Positions are in mm from the axle's middle, the same to both sides.
- Holds the return pulley of a belt slide; the pulley turns, the axle stands still.
- Bearings: bore 15, from 11.5 to 22.5. They must slide on by hand.
- Loose spacer rings, bore 15.1, from 22.5 to 27.7.
- Two brackets, from 28 to 48, hold the ends in slots 12.1 high that run along the travel. Their positions may be 0.2 out.
- An M6 screw in each bracket, at 38, pushes the axle along its slot to tension the belt. The axle must not roll under it.
- Belt pull: 3.3 kN at most, shared by the two bearings.
- Nothing may stand out past the brackets.
- Dry, indoors; 600 needed yearly.

The screws support the axle at ±38 and the bearings load it at ±17 with 1,640 N each. The middle sees 1,640 x 21 = 34 N m, which is 104 MPa in a 15 mm round. At the shoulders 1,640 x 10.3 = 17 N m gives about 100 MPa in the 12 mm ends. C45 carries both with a good margin.

The middle is ground to 14.99, so the standing inner rings slide on. The ends are turned to 11.98 for the 12.1 slots.

The shoulders stand at ±27.7, 0.3 mm short of each bracket, so brackets that are slightly out of place don't pinch the axle. A length of 95 mm keeps both ends 0.5 mm inside the brackets' outer faces.

A flat 16 mm long is milled at each end, both on the same side and 5 mm from the axis. It is 6.6 mm wide, enough for the tip of an M6 screw, and the two screws bearing on flats keep the axle from turning.

The model, in CadQuery:

```python
"""Idler axle."""

import cadquery as cq

IDLER_BEARING = (15, 35, 11, 21.4, 5.95)
BORE_CHAMFER = 0.5
AXLE_PLAY = 0.01
END_PLAY = 0.02
BRACKET_X = 38
BRACKET_W = 20
AXLE_L, AXLE_END_D, AXLE_FLAT, AXLE_FLAT_L = 95, 12, 5, 16
IDLER_FLOAT = 0.3
AXLE_SHOULDER_X = BRACKET_X - BRACKET_W / 2 - IDLER_FLOAT

journal = (
    cq.Workplane("XY")
    .cylinder(2 * AXLE_SHOULDER_X, (IDLER_BEARING[0] - AXLE_PLAY) / 2)
    .faces("<Z or >Z")
    .chamfer(BORE_CHAMFER)
)
ends = (
    cq.Workplane("XY")
    .cylinder(AXLE_L, (AXLE_END_D - END_PLAY) / 2)
    .faces("<Z or >Z")
    .chamfer(BORE_CHAMFER)
)

# the flat for a jack screw
flat = (
    cq.Workplane("XY")
    .box(AXLE_END_D, AXLE_END_D, AXLE_FLAT_L, centered=(False, True, False))
    .translate((AXLE_FLAT, 0, AXLE_L / 2 - AXLE_FLAT_L))
)

axle = journal.union(ends).cut(flat).cut(flat.mirror("XY"))

result = axle
```
